Rain and splashes must not get under the lid of a small robot's electronics hull, which is opened for service and closed again many times. Measured from the hull's centre, the flat flanges start at x ±85 and y ±132, the lid above ends at x ±98.5 and y ±149.5, and four pry notches in its ends reach in to y ±147 at x ±85. Twelve stop washers, 9 mm across and 1 mm thick, hold lid and flange apart at (±33, ±141), (±91, ±141) and (±91, ±47). The yearly need is 100.

The washers fix the gap at 1 mm, so the seal only has to be soft and thicker than that. Closed-cell foam of 1.5 mm is squeezed by a third, however hard the screws are driven.

It is one closed frame cut from sheet, with no joint to leak. Inside it follows the flanges at 170 x 264 mm. Outside it is as wide as the lid, 197 mm, but only 294 mm long: it stops at y ±147, where the pry notches end, so a screwdriver doesn't start in the foam.

Twelve 9 mm holes take the washers. The narrowest foam left beside them is 1.5 mm, inside the side rows and outside the end rows. Those are the places to look at first if it leaks.

The model, in CadQuery:

```python
"""Lid gasket."""

import cadquery as cq

HULL_X = 103
HULL_Y = 150
FLANGE_W = 18
LID_X = 98.5
LID_R = 2
GASKET_T = 1.5
GASKET_Y = 147
LID_STOP_D = 9
LID_SCREW_X, LID_SCREW_Y, END_SCREW_X, SIDE_SCREW_Y = 91, 141, 33, 47
LID_SCREWS = [(s * x, t * y) for x, y in ((END_SCREW_X, LID_SCREW_Y), (LID_SCREW_X, LID_SCREW_Y), (LID_SCREW_X, SIDE_SCREW_Y)) for s in (-1, 1) for t in (-1, 1)]

opening = (
    cq.Workplane("XY")
    .rect(2 * (HULL_X - FLANGE_W), 2 * (HULL_Y - FLANGE_W))
    .extrude(GASKET_T)
    .edges("|Z")
    .fillet(LID_R)
)

gasket = (
    cq.Workplane("XY")
    .rect(2 * LID_X, 2 * GASKET_Y)
    .extrude(GASKET_T)
    .edges("|Z")
    .fillet(LID_R)
    .cut(opening)
    .faces(">Z")
    .workplane(origin=(0, 0, 0))
    .pushPoints(LID_SCREWS)
    .hole(LID_STOP_D)
)

result = gasket
```
